- Moving part of a breaker's screw clamp: the screw draws it up, and it presses a wire against the underside of a fixed jaw.
- Datum: the jaw's underside, on the screw's axis. The jaw is 6.8 mm wide and 3 mm thick and passes through the part along the wire.
- An M5 × 0.8 screw comes from above, its tip 3.7 to 5.2 mm over the datum. It turns in a bridge whose underside is at 14.2 mm.
- The chamber's floor lies 8.3 mm below the datum. Guide ribs, 1.2 mm wide and in line with the screw's axis, stand 12.1 mm apart across the wire; along it there is room for 4.3 mm to each side of the axis, between flat walls at least as wide as the part.
- It must open by at least 6 mm, and close on ferrules 2.2 to 2.7 mm square.
- Tightening torque is 2 N m, about 1,430 N of pull: 2,000 N mm / (0.28 × 5 mm).
- Indoor air; 120,000 a year.

Some 1,430 N must pass from a screw thread round a jaw to the wire below it, so the part is a closed steel loop. At 120,000 a year it is folded from 2 mm strip on a multi-slide, then drilled and tapped.

One 2 mm layer would give the M5 thread only 2 / 0.8 = 2.5 turns. Both ends of the strip therefore lap over each other at the top, and the thread runs through both: 4 mm, or 5 turns. The screw also ties the laps together, so the loop can't unfold. Carbonitriding hardens the thread, and zinc protects the steel.

The window is 8 mm wide, for the 6.8 mm jaw, and 9.6 mm high. With its 2 mm floor the cage can sink 8.3 - 2 = 6.3 mm before it meets the chamber's floor. Outside it is 12 mm wide, and the ribs 12.1 mm apart centre it. It is 8.2 mm long, so its corners meet the walls 4.3 mm from the axis after about 2 degrees, which stops it turning with the screw: 4.1 cos 2° + 6 sin 2° = 4.3 mm.

The model, in FreeCAD:

```python
"""Cage. Folded round, with both ends lapped under one thread; it opens to 6.3, and then lifts the screw.

Drawn shut. Y is up, along the screw's axis, and X runs along the wire; the brief's datum, the jaw's underside, is at Y = 17.3.
"""

import math

import FreeCAD as App
import Part
from FreeCAD import Vector

PLAY = 0.05  # between the two laps
SCREW_D = 5
CAGE_T = 2
CAGE_W = 12
CAGE_L = 8.2
CAGE_WINDOW = 9.6
BAR_H = (17.3, 33)
CAGE_H = (BAR_H[0], BAR_H[0] + CAGE_WINDOW)


def wider(span, by):
    return span[0] - by, span[1] + by


def outline(*corners):
    """A polygon in Y and Z; a third number rounds that corner."""
    points, stops = [Vector(0, c[0], c[1]) for c in corners], []
    for k, (point, corner) in enumerate(zip(points, corners)):
        if len(corner) > 2:
            radius = corner[2]
            back = (points[k - 1] - point).normalize()
            on = (points[(k + 1) % len(points)] - point).normalize()
            half = back.getAngle(on) / 2
            crown = point + (back + on).normalize() * (radius / math.sin(half) - radius)
            trim = radius / math.tan(half)
            stops.append([point + back * trim, crown, point + on * trim])
        else:
            stops.append([point])
    edges = []
    for stop, following in zip(stops, stops[1:] + stops[:1]):
        if len(stop) == 3:
            edges.append(Part.Arc(*stop).toShape())
        edges.append(Part.makeLine(stop[-1], following[0]))
    return Part.Face(Part.Wire(edges))


side, (low, high) = (CAGE_W - CAGE_T) / 2, wider(CAGE_H, CAGE_T / 2)
lap = high + CAGE_T + PLAY
half_t = CAGE_T / 2
inside, outside = CAGE_T / 2, CAGE_T / 2 + CAGE_T  # bend radii

section = outline(
    # inner side of the strip
    (high - half_t, CAGE_T + 0.1 - side),
    (high - half_t, side - half_t, inside),
    (low + half_t, side - half_t, inside),
    (low + half_t, -side + half_t, inside),
    (lap - half_t, -side + half_t, inside),
    (lap - half_t, side),
    # and back along its outer side
    (lap + half_t, side),
    (lap + half_t, -side - half_t, outside),
    (low - half_t, -side - half_t, outside),
    (low - half_t, side + half_t, outside),
    (high + half_t, side + half_t, outside),
    (high + half_t, CAGE_T + 0.1 - side),
)
piece = section.translated(Vector(-CAGE_L / 2, 0, 0)).extrude(Vector(CAGE_L, 0, 0))

start, end = CAGE_H[1] - 1, lap + CAGE_T
piece = piece.cut(Part.makeCylinder(SCREW_D / 2, end - start, Vector(0, start, 0), Vector(0, 1, 0)))

result = piece
Part.show(result)
```
